Each end of a crimper roll runs in one of these, held by a removable cap in a split 90 mm seat that spans 57.5 to 102.5 mm from the roll's middle; the cap faces the other roll, whose axis is 120 mm away, so nothing may pass 60 mm that way. From the same datum it holds a 62 mm labyrinth ring (41 to 50) and needle bearing (to 72), a 72 mm spacer (to 77), then a 72 mm ball bearing pair (to 111) or a cover's spigot; a V-ring with a 57 mm lip seals on its end at 38 around a 48 mm shaft, covers screw on at 116.5, and grease arrives at 97 for the spacer at 74.5. The seat block offers two M6 holes on a 110 mm circle, 120 degrees either side of the cap; load is 4.35 kN, surroundings are wet, and 160 are needed yearly.

One shape serves both ends of a roll, because the 72 mm bore takes either the ball bearings or the cover's spigot. It is turned from C45 bar, milled and nickel plated against the wet.

The seat measures 89.98 mm. With 0.02 mm of play the cap closes on its split face without pinching the bearings. A flange 130 mm across and 14 mm thick fixes the housing endwise. It is cut flat at 57 mm from the axis, which leaves 6 mm between the two rolls' flanges. Its two screws go into the seat block only, so the cap comes off without touching them. Three more holes are tapped for the covers.

A groove 1 mm deep, from 72 to 99 mm, leads the grease from the cap to a 3 mm hole over the spacer. Under it the wall is still 8 mm. The inner end has a 50 mm bore, which clears the shaft by 1 mm all round and leaves a 3.5 mm face under the V-ring's lip.

CAD program (OpenSCAD, mm):

```openscad
// Bearing housing.

$fn = 180;

CLEAR = 6.6;  // M6, ISO 273 medium
SINK_D = 11;
SINK = 6.5;
SLIP = 0.02;
HALF_W = 102.5;
WELL_X = 57.5;
CAP_W = HALF_W - WELL_X;
CAP_H = 57;
CAP_X = HALF_W - CAP_W / 2;
NIPPLE_X = -17;
GREASE_D = 3;
SEAT_D = 90;  // ISO 286 H6, ground in line with the caps on, which then belong to their seats
FLANGE_D = 130;
FLANGE_T = 14;
FLANGE_END = HALF_W + FLANGE_T;
COVER_PCD = 110;
COVER_D = 6;
COVER_ANGLES = [60, 180, 300];
FLANGE_ANGLES = [120, 240];  // screws under the covers
HOUSING_AT = 38;
LABYRINTH_AT = 41;
NEEDLE_AT = 50;
NEEDLE_RACE = 48;
NEEDLE_D = 62;
NEEDLE_W = 22;
HOUSING_LIP = NEEDLE_RACE + 2;  // bore of the face that the V-ring seals on
RING_AT = NEEDLE_AT + NEEDLE_W;
RING_W = 5;
BALL_D = 72;
HUB_END = 166.5;
GREASE_GROOVE = [RING_AT, CAP_X - NIPPLE_X + 2];
GREASE_GROOVE_D = SEAT_D - 2;
seat = SEAT_D - SLIP;  // ISO 286 g6: the cap closes on its split face without pinching the bearings
eps = 0.01;

// Half section, as (radius, z) corners.
module profile() {
    polygon([
        [HOUSING_LIP / 2, HOUSING_AT],
        [seat / 2 - 2, HOUSING_AT],
        [seat / 2, HOUSING_AT + 2],
        [seat / 2, GREASE_GROOVE[0]],
        [GREASE_GROOVE_D / 2, GREASE_GROOVE[0]],
        [GREASE_GROOVE_D / 2, GREASE_GROOVE[1]],
        [seat / 2, GREASE_GROOVE[1]],
        [seat / 2, HALF_W],
        [FLANGE_D / 2 - 0.5, HALF_W],
        [FLANGE_D / 2, HALF_W + 0.5],
        [FLANGE_D / 2, FLANGE_END - 0.5],
        [FLANGE_D / 2 - 0.5, FLANGE_END],
        [BALL_D / 2 + 1, FLANGE_END],
        [BALL_D / 2, FLANGE_END - 1],
        [BALL_D / 2, RING_AT],
        [NEEDLE_D / 2 + 0.5, RING_AT],
        [NEEDLE_D / 2, RING_AT - 0.5],
        [NEEDLE_D / 2, LABYRINTH_AT],
        [HOUSING_LIP / 2, LABYRINTH_AT]
    ]);
}

// Holes on the flange's bolt circle, down from its end face.
module drill(angles, d, depth) {
    for (a = angles)
        rotate([0, 0, a])
            translate([COVER_PCD / 2, 0, FLANGE_END - depth])
                cylinder(d = d, h = depth + eps);
}

module counterbore(angles) {
    drill(angles, CLEAR, FLANGE_T + eps);
    drill(angles, SINK_D, SINK);
}

// The flat that lets two flanges stand closer than their diameter.
module nip_flat() {
    translate([CAP_H, -FLANGE_D, 0])
        cube([FLANGE_D - CAP_H, 2 * FLANGE_D, HUB_END]);
}

difference() {
    rotate_extrude() profile();
    nip_flat();
    drill(COVER_ANGLES, COVER_D, FLANGE_T + eps);
    counterbore(FLANGE_ANGLES);
    translate([0, 0, RING_AT + RING_W / 2])
        rotate([0, 90, 0])
            cylinder(d = GREASE_D, h = SEAT_D / 2);
}
```
